- Lower end fitting of a short mast that carries a satellite receiver on a tripod.
- z = 0 is the tripod head's flat top; the mast stands upright on it.
- Mast: tube 32 mm outside, 28 mm inside.
- Tripod head: a 5/8-11 UNC screw comes up through it by hand and stands 20.5 mm above z = 0.
- Load: someone presses down with 100 N on the receiver's edge, 82 mm off the axis, which also tilts the mast with 8.2 N m.
- The mast is screwed on and off every working day.
- Rain and dust, -25 to 55 °C.
- 3,000 a year.

Daily screwing asks for a sound thread, and the tilting load for a broad foot. Both are round, so the plug is turned from 6061-T6 bar and tapped right through.

The foot is a 32 mm collar, 6 mm high, flush with the mast. The tube's end stands on it, so the glue does not carry the 100 N downward. Tilting about the collar's edge pulls the screw with (8.2 - 1.6) / 0.016 = 410 N, which 20.5 mm of 5/8 inch thread takes easily.

Above the collar a 27.88 mm spigot rises 22 mm into the tube. That leaves 0.06 mm all round for adhesive, and a 1 mm chamfer leads it in. The thread is 28 mm long in all, so the screw never runs out of it before the foot is tight.

The part in build123d (millimetres):

```python
"""Mast plug."""

from build123d import *

SURVEY_D = 15.875
MAST_D = 32
MAST_WALL = 2
MAST_SPIGOT = 22
MAST_FOOT = 6


def section(points, plane=Plane.XZ):
    """A closed outline; a third number rounds that corner."""
    with BuildSketch(plane) as sketch:
        Polygon(*[p[:2] for p in points], align=None)
        for x, y, radius in (p for p in points if len(p) > 2):
            fillet(sketch.vertices().sort_by_distance((x, y, 0))[0], radius)
    return sketch.sketch


MAST_SPIGOT_R = MAST_D / 2 - MAST_WALL - 0.06
MAST_PLUG_OUTSIDE = [(MAST_SPIGOT_R - 1, MAST_FOOT + MAST_SPIGOT), (MAST_SPIGOT_R, MAST_FOOT + MAST_SPIGOT - 1), (MAST_SPIGOT_R, MAST_FOOT), (MAST_D / 2, MAST_FOOT), (MAST_D / 2, 0)]
points = [(SURVEY_D / 2, MAST_FOOT + MAST_SPIGOT), *MAST_PLUG_OUTSIDE, (SURVEY_D / 2, 0)]

with BuildPart() as part:
    revolve(section(points), Axis.Z)

result = part.part
```
